Wanted: the piece that carries a welding torch under a robot's tool face. All positions are from the centre of that face; angles run counter-clockwise from the torch's forward direction, seen from the robot.

1. The tool face follows ISO 9409-1-50-4-M6: M6 threads on a 50 mm circle, here at 15°, 105°, 195° and 285°, a 6 mm hole for a pin at 150°, and a 31.5 mm recess, 6 mm deep. A ring round the face, with a hole of 63.6 mm, reaches 9.5 mm below it.
2. The torch has an insulating handle of 24 mm diameter. Its axis crosses the tool face's axis 99.5 mm below the face, with the front end raised by 12°.
3. A separate cap, 42 mm round, holds the handle from below with two M4 × 16 screws, 16 mm either side of the torch's axis. They enter this piece by 7.5 mm.
4. A 10 mm peg, 9 mm behind the crossing, keys the torch. It ends 20 mm from the torch's axis.
5. The nozzle's end lies 209 mm below the face and 141 mm forward. It may be knocked with 150 N from any side.
6. 1,500 a year.

The knock sets the shank. Just below the flange's fillet, the nozzle is 242 mm away, so the moment is 150 × 0.242 = 36 N m. A 20 mm shank then sees 46 MPa, far below the yield of 6061-T6, and stays slim beside the torch.

Everything but the torch seat is round about one axis, so the stem is turned. A 6 mm flange, 63 mm across, takes the M6 screws and clears the ring round the face by 0.3 mm, and a 5 mm spigot centres it in the recess. The 6 mm fillet ends at radius 16 and leaves 4 mm to the screw heads. The pin's hole is 6.1 mm, with room for adhesive.

Toward the torch the shank flares to 42 mm, to match the cap and to give metal round the M4 threads. The end is milled at 12°, 0.5 mm short of the torch's axis, so that the cap closes on the handle and not on the stem. The peg's hole runs 20.5 mm deep from the axis, which leaves 0.5 mm beyond the peg.

The model, in CadQuery:

```python
"""Torch stem. The tool face lies at z = -30.5, with the robot above it; x points forward."""

import math
import cadquery as cq

PITCH = {2: 0.4, 2.5: 0.45, 3: 0.5, 4: 0.7, 5: 0.8, 6: 1, 8: 1.25, 10: 1.5, 12: 1.75, 16: 1.5}
CORE = {2: 1.6, 2.5: 2.05, 3: 2.5, 4: 3.3, 5: 4.2, 6: 5, 8: 6.8, 10: 8.5, 12: 10.2, 16: 14.5}
CLEAR = {2: 2.4, 2.5: 2.9, 3: 3.4, 4: 4.5, 5: 5.5, 6: 6.6, 8: 8.5}
LEAD = 0.4  # lead-in chamfer
SLIP = 0.06
BOND = 0.1


def polar(r, angle):
    return r * math.cos(math.radians(angle)), r * math.sin(math.radians(angle))


CLAMP_GAP = 0.5
TOOL_H = 30.5
TOOL_SPIGOT_R = 31.5
TOOL_RECESS_R = 15.75
TOOL_BOLT_R = 25
TOOL_M = 6
TOOL_ANGLES = (45, 135, 225, 315)
TOOL_PIN = 6
STEM_FLANGE, STEM_R, STEM_HEAD_R, STEM_FLARE, STEM_TURN = 6, 10, 21, (-83, -111), 210
GUN_Z = -130
GUN_TILT = 12
GUN_CLAMP_R = 12
GUN_SCREW_Y = 16
GUN_M = 4
PEG_D, PEG_X, PEG_FOOT, PEG_LEN = 10, -9, 5, 15  # keys body and handle to the stem, so that the tool point comes back


def drill_depth(m, depth):
    return depth + 1.5 * PITCH[m] + 0.1


def tapped(plane, points, m, depth):
    """Blind threads that go up from the plane at the given points."""
    holes = cq.Workplane(plane).pushPoints(points)
    thread = holes.circle(m / 2).extrude(depth)
    core = holes.circle(CORE[m] / 2).extrude(drill_depth(m, depth), combine=False)
    return thread.union(core)


tilt_x, tilt_z = polar(1, GUN_TILT)
GUN = cq.Plane(origin=(0, 0, GUN_Z), xDir=(tilt_x, 0, tilt_z), normal=(-tilt_z, 0, tilt_x))  # on the stem: x runs along the gun


def stem_profile():
    face, spigot = -TOOL_H - STEM_FLANGE, TOOL_RECESS_R - SLIP / 2
    start, end = STEM_FLARE
    waist = ((STEM_R + STEM_HEAD_R) / 2, (start + end) / 2)
    return (
        cq.Workplane("XZ")
        .moveTo(0, GUN_Z - 5)
        .lineTo(STEM_HEAD_R, GUN_Z - 5)
        .lineTo(STEM_HEAD_R, end)
        .tangentArcPoint(waist, relative=False)
        .tangentArcPoint((STEM_R, start), relative=False)
        .lineTo(STEM_R, face - 6)
        .tangentArcPoint((STEM_R + 6, face), relative=False)
        .lineTo(TOOL_SPIGOT_R, face)
        .lineTo(TOOL_SPIGOT_R, -TOOL_H)
        .lineTo(spigot, -TOOL_H)
        .lineTo(spigot, 5 - TOOL_H - LEAD)
        .lineTo(spigot - LEAD, 5 - TOOL_H)
        .lineTo(0, 5 - TOOL_H)
        .close()
    )


def gun_seat():
    return cq.Workplane(GUN).transformed(rotate=(0, 90, 0)).circle(GUN_CLAMP_R).extrude(30, both=True)


stem = stem_profile().revolve(360, (0, 0, 0), (0, 1, 0))

flange = cq.Workplane("XY", origin=(0, 0, -TOOL_H - STEM_FLANGE))
bolts = (
    flange.pushPoints([polar(TOOL_BOLT_R, a - STEM_TURN) for a in TOOL_ANGLES])
    .circle(CLEAR[TOOL_M] / 2)
    .extrude(STEM_FLANGE)
)
pin = (
    cq.Workplane("XY", origin=(0, 0, -TOOL_H - STEM_FLANGE))
    .pushPoints([polar(TOOL_BOLT_R, -STEM_TURN)])
    .circle((TOOL_PIN + BOND) / 2)
    .extrude(STEM_FLANGE)
)
stem = stem.cut(bolts).cut(pin)

below = cq.Workplane(GUN).workplane(offset=CLAMP_GAP).rect(100, 100).extrude(-20)
stem = stem.cut(below).cut(gun_seat())

clamp_face = cq.Workplane(GUN).workplane(offset=CLAMP_GAP).plane
stem = stem.cut(tapped(clamp_face, [(0, GUN_SCREW_Y), (0, -GUN_SCREW_Y)], GUN_M, 9))

peg = cq.Workplane(GUN).center(PEG_X, 0).circle(PEG_D / 2).extrude(PEG_FOOT + PEG_LEN + 0.5)
stem = stem.cut(peg)

result = stem
```
